On the rear wall of a robot's electrics cabinet, a panel carries the display and the frame of a service flap. The wall has an opening 724 mm wide and 197 high with 10 mm cut corners; its centre is the datum. The display sits 228 mm left and 1.5 down. It has a 190 × 138 mm front, a 156 × 104 mm body behind it, and four M4 screws at 87 mm to either side and 61 up and down. The flap covers 95 mm left to 342 right and 80.5 mm up and down, with hinges and a stop welded beside it. The wall is free for 400 mm to either side and 140 up and down. Rain and hose spray reach it; the controller, radio and relays in the cabinet have sealed cases, IP66 or IP67. Build 30 a year.

Two large openings leave little sheet: only 16 mm above and below the flap. A flat panel would bend there when the flap is pulled. I therefore fold the edges back as bevels, which stiffen the narrow strips and bring the face 22 mm out from the wall.

The piece is 2 mm DC01, laser cut and bent on the brake. Eight bevels surround the face, four long ones and four at the cut corners. Each is bent from the face, and the seams between them are welded shut against water. At its foot the panel measures 772 × 245 mm inside, so it laps the wall's opening by 24 mm all round and is welded there.

The flap has a 2 mm gap on every side. Water comes in there, and behind a closed foot it would stand up to 24 mm deep between the lower bevel and the wall, then spill into the cabinet. The lower bevel therefore has two notches in its foot, 10 mm wide and 6 high, 300 mm to either side of the middle, which let the water out down the wall. The weld stops at their edges and leaves them open. The display's cut-out is 158 × 106 mm, 1 mm clear of its body all round, with 4.5 mm screw holes.

The model, in FreeCAD:

```python
"""Console. x points out of the wall, y to the right and z up, in the robot's coordinates.

The datum, the centre of the wall's opening, is at x = 1106 (the wall's outer face), y = 0, z = 1324.5."""

import math
import FreeCAD as App
import Part
from FreeCAD import Vector

SIDES = (-1, 1)  # left, right; sizes in y are distances from the middle
CLEAR = {4: 4.5, 5: 5.5, 6: 6.6, 8: 9, 10: 11, 12: 13.5, 16: 17.5, 20: 22}  # ISO 273 medium
SKIN = 2
SEAM = 2  # gap round doors and panels
POST_REAR = 1106
CONSOLE_X, CONSOLE_BASE, CONSOLE_FACE = 1128, (386, 1202, 1447), (362, 1226, 1423)  # half width, bottom, top
CONSOLE_CORNER = 10
DISPLAY, DISPLAY_SIZE = (-228, 1323), (190, 138)
FLAP = (-95, 342, 1244, 1405)
DRAIN_Y, DRAIN = 300, (10, 8)  # notches in the lower bevel's foot: width, and length up the bevel, which makes them 6 high


def tan(a):
    return math.tan(math.radians(a))


def unit(v):
    return Vector(v).normalize()


def angle(u, v):
    return math.degrees(u.getAngle(v))


def polygon(points):
    """A flat face through corners."""
    return Part.Face(Part.makePolygon(points + points[:1]))


def grown(box, by):
    return box[0] - by, box[1] + by, box[2] - by, box[3] + by


def folded(facets, inside, t, r, mitre=0.3):
    """A folded sheet from the flat faces of its inner side, each a list of corners.

    A face is bent from the first earlier one that it shares an edge with; other shared edges are mitres, welded shut."""
    facets, normals = [[Vector(*p) for p in f] for f in facets], []
    for f in facets:
        normal = unit(sum(((a - f[0]).cross(b - f[0]) for a, b in zip(f[1:], f[2:])), Vector()))
        if normal.dot(f[0] - Vector(*inside)) < 0:
            f.reverse()
            normal = normal * -1
        normals.append(normal)
    cuts, bends = [[0.0] * len(f) for f in facets], []
    for j, child in enumerate(facets):
        shared = [(i, a, b) for i, f in enumerate(facets[:j]) for a in range(len(f)) for b in range(len(child))
                  if (f[a - 1] - child[b]).Length < 1e-3 and (f[a] - child[b - 1]).Length < 1e-3]
        for n, (i, a, b) in enumerate(shared):
            hollow = normals[j].dot(normals[i].cross(facets[i][a] - facets[i][a - 1])) > 0
            cuts[i][a] = cuts[j][b] = mitre if n else (r + t * hollow) * tan(angle(normals[i], normals[j]) / 2)
            bends += [] if n else [(i, a, j, b, hollow)]
    flats = []
    for f, normal, cut in zip(facets, normals, cuts):
        inward, corners = [unit(normal.cross(f[k] - f[k - 1])) for k in range(len(f))], []
        for p, u, v, du, dv in zip(f, inward, inward[1:] + inward[:1], cut, cut[1:] + cut[:1]):
            shift = u * (du - dv * u.dot(v)) + v * (dv - du * u.dot(v))
            corners.append(p + shift * (1 / (1 - u.dot(v) ** 2)))
        flats.append(corners)
    solids = [polygon(f).extrude(n * t) for f, n in zip(flats, normals)]
    for i, a, j, b, hollow in bends:
        origin, way = flats[i][a - 1], unit(flats[i][a] - flats[i][a - 1])
        relief = [t / 2 * bool(cuts[i][k % len(cuts[i])]) for k in (a - 1, a + 1)]
        start = origin + way * max(relief[0], (flats[j][b] - origin).dot(way))
        end = origin + way * min((flats[i][a] - origin).Length - relief[1], (flats[j][b - 1] - origin).dot(way))
        root = polygon([start, end, end + normals[i] * t, start + normals[i] * t])
        centre, axis = (start + normals[i] * (r + t), way * -1) if hollow else (start - normals[i] * r, way)
        solids.append(root.revolve(centre, axis, angle(normals[i], normals[j])))
    return solids[0].fuse(solids[1:]).removeSplitter()


def frustum(face, base):
    """The faces of a raised panel: its front, and the bevels down to the base."""
    return [face, *([face[k - 1], face[k], base[k], base[k - 1]] for k in range(len(face)))]


def upright(x, half, low, high, corner):
    cut = [(corner - half, low), (half - corner, low), (half, low + corner), (half, high - corner), (half - corner, high), (corner - half, high), (-half, high - corner),
           (-half, low + corner)]
    return [(x, y, z) for y, z in cut]


DISPLAY_SCREWS = [(sx * (DISPLAY_SIZE[0] / 2 - 8), sy * (DISPLAY_SIZE[1] / 2 - 8)) for sx in SIDES for sy in SIDES]

spread = (CONSOLE_BASE[0] - CONSOLE_FACE[0]) * (1 - tan(22.5))
face, base = upright(CONSOLE_X - SKIN, *CONSOLE_FACE, CONSOLE_CORNER), upright(POST_REAR, *CONSOLE_BASE, CONSOLE_CORNER + spread)
part = folded(frustum(face, base), (POST_REAR, 0, DISPLAY[1]), SKIN, SKIN)

y0, y1, z0, z1 = grown(FLAP, SEAM)
width, height = DISPLAY_SIZE[0] - 32, DISPLAY_SIZE[1] - 32
cutters = [
    Part.makeBox(SKIN, y1 - y0, z1 - z0, Vector(CONSOLE_X - SKIN, y0, z0)),
    Part.makeBox(SKIN, width, height, Vector(CONSOLE_X - SKIN, DISPLAY[0] - width / 2, DISPLAY[1] - height / 2)),
]
for y, z in DISPLAY_SCREWS:
    cutters.append(Part.makeCylinder(CLEAR[4] / 2, SKIN, Vector(CONSOLE_X - SKIN, DISPLAY[0] + y, DISPLAY[1] + z), Vector(1, 0, 0)))

# Drains, cut square to the lower bevel; the weld to the wall leaves them open
along = Vector(0, 1, 0)
square = unit(Vector(CONSOLE_FACE[1] - CONSOLE_BASE[1], 0, POST_REAR - CONSOLE_X + SKIN))
foot = App.Placement(Vector(POST_REAR, 0, CONSOLE_BASE[1]), App.Rotation(along, square.cross(along), square, "ZXY"))
for s in SIDES:
    drain = Part.makeBox(DRAIN[0], 2 * DRAIN[1], 4 * SKIN, Vector(s * DRAIN_Y - DRAIN[0] / 2, -DRAIN[1], -2 * SKIN))
    cutters.append(drain.transformed(foot.toMatrix()))

result = part.cut(cutters).removeSplitter()
Part.show(result)
```
